- Carries the hot lower bar of a vacuum pouch sealer, and guides the cell tray's two brackets. Bar and support come out together for service and must return to the same place.
- Datum: middle of the seat on the press block; x along the bar, y rearward, z up.
- Press block: M5 threads at x ±92, y ±16.5; two 5 mm dowels, 6 proud, at x ±68, y 14.
- Mica insulator on top, 200 x 20, underside at z 24. It has 6 mm holes at x 0, ±43 and ±86, in line with M5 threads in the bar. Hot, the bar's outer threads move 0.3 outward.
- Brackets 18 wide slide vertically at x ±64, their backs at y -21. Each is clamped by an M5 thumb screw at z 15.
- Ball bushes, 28 across, stand at x ±122.
- Load: 880 N downward and about 11 W of heat. Electrolyte may drip.
- Build: 200 yearly.

Bar, insulator and support should form one unit that lifts out, so the two sets of screws go opposite ways. The bar's five screws enter from below, with heads sunk 9 deep. Four M5 screws from above then hold the unit down.

- **Width 46:** the upper screws must clear the 20 wide insulator. Their 9.5 counterbores leave 1.75 of metal toward the insulator's edge and 1.75 outside.
- **Bar holes 6:** an M5 screw has 0.5 to move, against 0.3 of growth.
- **Dowels:** one reamed hole fixes the position. The other is a slot 7 long, so it fixes only the angle and forgives error in the pitch.
- **Bracket ways:** 18.1 wide and 2 deep, cut the full height, so the brackets can hardly tilt sideways. Each has a thumb screw's thread 12.5 deep.

The press force is slight here: 880 / (200 x 20) = 0.22 MPa. Aluminium 6061 mills quickly and leads the heat down into the block. It is anodised against electrolyte, with the dowels' hole and slot masked: a film 0.02 thick would narrow their 5.02 to 5.00, too tight for an m6 dowel.

The model, in OpenSCAD:

```openscad
// Bar support.

$fn = 96;

PITCH = 0.8;  // M5, ISO 261
CLEAR = 5.5;  // M5, ISO 273
REAM_RUN_OUT = 1.5;
COUNTERBORE = 9.5;  // M5
WEDGE_TOP = 38;  // the press block's top, counted from the same level as BRACKET_SCREW_Z
BAR_L = 200;
BAR_SCREWS = [for (k = [-2 : 2]) [43 * k, 0]];
BAR_HOLE = 6;  // round the bars' screws: room for the hot bar to grow
BAR_COUNTERBORE = 10;
SUPPORT_W = 46;
SUPPORT_H = 24;
SUPPORT_SCREWS = [for (x = [-92, 92], y = [-16.5, 16.5]) [x, y]];
DOWELS = [[-68, 14], [68, 14]];  // ISO 2338, pressed into the press block, sliding in the support
DOWEL_D = 5;
DOWEL_L = 16;
DOWEL_IN = 10;
DOWEL_ROOM = 1;
DOWEL_FIT = 0.02;
DOWEL_SLOT = 7;  // in the support
DOWEL_DEPTH = DOWEL_L - DOWEL_IN + DOWEL_ROOM;
SUPPORT_SINK = 8;
LOWER_SINK = 9;
TRAY_SCREW_X = 64;
BRACKET_W = 18;
BRACKET_SCREW_Z = 53;
BRACKET_WAY = [BRACKET_W + 0.1, 2];
THUMB_THREAD = 12.5;
BRACKET_Y = BRACKET_WAY[1] - SUPPORT_W / 2;
SIDES = [-1, 1];
eps = 0.01;

// A hole down from the origin, open at the top.
module drilled(d, depth) {
    translate([0, 0, -depth])
        cylinder(d = d, h = depth + eps);
}

// A blind thread, drilled three pitches deeper.
module tapped(d, depth) {
    drilled(d, depth);
    drilled(d - PITCH, depth + 3 * PITCH);
}

// A blind fit, drilled a little deeper.
module reamed(d, depth) {
    drilled(d, depth);
    drilled(round((d - 0.2) * 10) / 10, depth + REAM_RUN_OUT);
}

module counterbored(sink, depth) {
    drilled(CLEAR, depth);
    drilled(COUNTERBORE, sink);
}

module slot(length, d) {
    hull()
        for (s = SIDES)
            translate([s * (length - d) / 2, 0])
                circle(d = d);
}

module support() {
    difference() {
        translate([-BAR_L / 2, -SUPPORT_W / 2, 0])
            cube([BAR_L, SUPPORT_W, SUPPORT_H]);

        for (p = BAR_SCREWS)
            translate(p) rotate([180, 0, 0]) {
                drilled(BAR_HOLE, SUPPORT_H + eps);
                drilled(BAR_COUNTERBORE, LOWER_SINK);
            }

        for (p = SUPPORT_SCREWS)
            translate([p[0], p[1], SUPPORT_H])
                counterbored(SUPPORT_SINK, SUPPORT_H + eps);

        translate(DOWELS[0]) rotate([180, 0, 0])
            reamed(DOWEL_D + DOWEL_FIT, DOWEL_DEPTH);

        translate([DOWELS[1][0], DOWELS[1][1], -eps])
            linear_extrude(DOWEL_DEPTH + eps)
                slot(DOWEL_SLOT, DOWEL_D + DOWEL_FIT);

        for (s = SIDES) {
            // ways that keep the tray level
            translate([s * TRAY_SCREW_X - BRACKET_WAY[0] / 2, BRACKET_Y - BRACKET_WAY[1] - eps, -eps])
                cube([BRACKET_WAY[0], BRACKET_WAY[1] + eps, SUPPORT_H + 2 * eps]);

            translate([s * TRAY_SCREW_X, BRACKET_Y, BRACKET_SCREW_Z - WEDGE_TOP])
                rotate([90, 0, 0])
                    tapped(5, THUMB_THREAD);
        }
    }
}

support();
```
